The cabinet under a handling cell holds 230 V gear that gives off heat, and both of its sides must be closed by the same part, 40 a year. Two posts, 60 mm wide, stand 680 mm apart. Slots for M6 nuts run up their outer faces, 15 mm from their inner edges. The space between floor plate and deck is 656 mm high; a rail between the posts, flush with their outer faces, fills its top 60 mm. Air must get in low and out high, but no finger may reach the gear. Neighbouring machines stand as close as 10 mm. An M4 earth screw is needed 100 mm to one side of the middle and 78 mm above the floor plate.

With 10 mm to the next machine, the panel stays flat and lies on the posts: 1.5 mm sheet and 3.3 mm screw heads take less than half of that. Folded edges would add work and gain nothing, since six screws hold the sheet along both sides.

It measures 736 by 654 mm, so it laps each post by 28 mm and leaves 1 mm above and below. The screws stand 710 mm apart, in three rows 290 mm apart.

Twenty slots of 70 by 6 mm let the air through, ten centred 108 mm above the floor plate and ten at 548 mm. At 6 mm they keep out a 12 mm test finger, and together they open about 8,200 mm². The laser cuts everything in one go from DC01 steel, with a 4.5 mm hole for the earth screw, and the sheet is then powder-coated. A circle of 35 mm round that hole is masked on the inner face, so that the earth lug, which reaches 16 mm from the hole's middle, lies on bare steel.

CAD program (build123d, mm):

```python
"""Side panel, drawn from the middle of its inner face, 328 mm above the floor plate; Y points into the cabinet, Z up."""

from typing import NamedTuple
from build123d import *

X = Vector(1, 0, 0)
Y = Vector(0, 1, 0)
CUT = Mode.SUBTRACT


class Screws(NamedTuple):
    """A pattern of like screws: where their heads bear, and the way their shanks point."""
    kind: str
    d: int
    length: int
    seats: list
    way: Vector


def both(size, about=0):
    return about - size, about + size


def grid(xs, ys, zs):
    xs, ys, zs = (v if hasattr(v, "__iter__") else [v] for v in (xs, ys, zs))
    return [Vector(x, y, z) for x in xs for y in ys for z in zs]


def row(count, pitch, about=0):
    return [about + (k - (count - 1) / 2) * pitch for k in range(count)]


def middle(span):
    return (span[0] + span[1]) / 2


CLEARANCE = {3: 3.4, 4: 4.5, 5: 5.5, 6: 6.6, 8: 9}
COUNTERBORE = {4: 8, 5: 10, 6: 11, 8: 15}
SUNK_HEAD = 2.24  # ISO 10642 head, in diameters
BAR = 30
HALF, POST = BAR / 2, 2 * BAR
SHEET = 1.5
DEPTH = 800
CASTOR_H, FLOOR_T, DECK_T, DECK_Z = 62, 10, 12, 740
BASE_Z = (CASTOR_H + FLOOR_T, DECK_Z - DECK_T)
BASE_H = BASE_Z[1] - BASE_Z[0]
PANEL_Z, PANEL_LAP, PANEL_ROWS = middle(BASE_Z), 28, row(3, 290)
VENT, VENT_PITCH = (70, 6), 16
PANEL_EARTH = Vector(100, 0, 150 - PANEL_Z)


def facing(at, way, side=None):
    """The place whose z axis points along way."""
    return Plane(Vector(at), x_dir=side, z_dir=way).location


def rounds(d, starts, way, length, mode=Mode.ADD, end_d=None):
    """Cylinders, or cones down to end_d, from each start along way."""
    base = (Align.CENTER, Align.CENTER, Align.MIN)
    with Locations(*(facing(s, way) for s in (starts if isinstance(starts, list) else [starts]))):
        if end_d is None:
            Cylinder(d / 2, length, align=base, mode=mode)
        else:
            Cone(d / 2, end_d / 2, length, align=base, mode=mode)


def drill(d, starts, way, depth):
    rounds(d, starts, way, depth, CUT)


def clear(*patterns, sunk=False):
    """Clearance holes; countersunk for flat heads, counterbored if sunk."""
    for s in patterns:
        drill(CLEARANCE[s.d], s.seats, s.way, s.length)
        if s.kind == "Flat":
            rounds(SUNK_HEAD * s.d, s.seats, s.way, (SUNK_HEAD - 1) * s.d / 2, CUT, s.d)
        elif sunk:
            drill(COUNTERBORE[s.d], s.seats, -s.way, 4 * s.d)


def outline(corners):
    """A polygon; a corner's third number is its radius."""
    area = sum(a[0] * b[1] - a[1] * b[0] for a, b in zip(corners, [*corners[1:], corners[0]]))
    with BuildSketch(mode=Mode.PRIVATE) as sketch:
        Polygon(*(c[:2] for c in corners[::1 if area > 0 else -1]), align=None)
        for c in corners:
            if len(c) > 2:
                fillet(sketch.vertices().sort_by_distance((c[0], c[1], 0))[0], c[2])
    return sketch.sketch


def rectangle(us, vs, radius=None):
    return outline([(us[i], vs[j], radius)[:3 if radius else 2] for i, j in ((0, 0), (1, 0), (1, 1), (0, 1))])


def slots(centres, length, width, angle=0):
    with BuildSketch(mode=Mode.PRIVATE) as sketch:
        with Locations(*centres):
            SlotOverall(length, width, rotation=angle)
    return sketch.sketch


def prism(sketch, axis, span, mode=Mode.ADD):
    """Extrudes a sketch in (y, z), (x, z) or (x, y) over a span of X, Y or Z."""
    plane = Plane.YZ if axis == X else Plane.XZ if axis == Y else Plane.XY
    extrude(Pos(axis * span[0]) * (plane * sketch), span[1] - span[0], dir=axis, mode=mode)


def panel_screws(span):
    return [Screws("Button", 6, 10, grid(x, -SHEET, PANEL_ROWS), Y) for x in both(span / 2 - POST + HALF)]


def cabinet_panel(span):
    """A vented panel over the posts of one side."""
    prism(rectangle(both(span / 2 - POST + PANEL_LAP), both(BASE_H / 2 - 1), 3), Y, (-SHEET, 0))
    prism(slots([(x, z) for x in both(span / 4) for z0 in both(220) for z in row(5, VENT_PITCH, z0)], *VENT), Y, (-SHEET, 0), CUT)
    drill(CLEARANCE[4], PANEL_EARTH, -Y, SHEET)
    clear(*panel_screws(span))


with BuildPart() as part:
    cabinet_panel(DEPTH)

result = part.part
```
